An adapter is needed between the alignment fitting of a prosthetic shin and the six-axis load cell below it.

Datum: the cell's top face, on its axis. The cell is 65 mm across. Its outer ring has eight M4 threads on a 54 mm circle, the first at 22.5 degrees from the side-to-side line. Inside the ring is a recess, 44 mm across and 2 mm deep; its floor belongs to the measuring hub and must not be touched.

Above sits a flat fitting, 54 mm square, held by four countersunk M6 screws on a 36 mm square, aligned with the leg. They reach 10 mm below the fitting's underside.

The proof load bends the joint fore and aft with 266 N m. The plate lives inside a shoe's collar, so keep to the cell's diameter plus a few millimetres. We build two a year.

Bending sets the screw forces: 266 N m over the 36 mm square puts about 3.7 kN on each M6 of the pulling pair, and about 2.3 kN on the worst M4. Threads under that load call for 7075. The plate is milled, with its rim and all holes from one side.

It is 65 mm across, like the cell, and 11 mm thick. The M6 screws reach 10 mm down, so they get full thread and still end 1 mm short of the cell's ring. A thinner plate of under 10 mm would let them press on it and upset the readings.

The square fitting covers the M4 heads, so these are sunk 4.5 mm. They keep 3.3 mm of metal to the M6 threads.

Below, a 43.95 mm pilot centres the plate in the cell's recess. It is 1.5 mm long, which leaves 0.5 mm above the hub. A 38 mm hole through the middle saves weight where no screw needs metal.

The model, in CadQuery:

```python
"""Cell plate."""

import cadquery as cq

SLIP = 0.05
EDGE = 0.5  # edge break and lead-in
CLEAR = {3: 3.4, 4: 4.5, 5: 5.5, 6: 6.6}
COUNTERBORE = {3: (6, 3.5), 4: (8, 4.5), 5: (9.5, 5.5)}
ADAPTER_PITCH = 36
CELL_D = 65
CELL_RING_PCD = 54
CELL_RECESS_D = 44
CELL_PILOT_L = 1.5
CELL_PLATE_T, CELL_PLATE_HOLE_D = 11, 38

plate = cq.Workplane("XY").circle(CELL_D / 2).extrude(CELL_PLATE_T).edges("%CIRCLE").chamfer(EDGE)

pilot = (
    cq.Workplane("XY")
    .circle((CELL_RECESS_D - SLIP) / 2)
    .extrude(-CELL_PILOT_L)
    .faces("<Z")
    .edges()
    .chamfer(EDGE)
)

result = (
    plate.union(pilot)
    .faces(">Z")
    .workplane(origin=(0, 0, 0))
    .hole(CELL_PLATE_HOLE_D)
    .polarArray(CELL_RING_PCD / 2, 22.5, 360, 8)
    .cboreHole(CLEAR[4], *COUNTERBORE[4])
    .rarray(ADAPTER_PITCH, ADAPTER_PITCH, 2, 2)
    .hole(6)
)
```
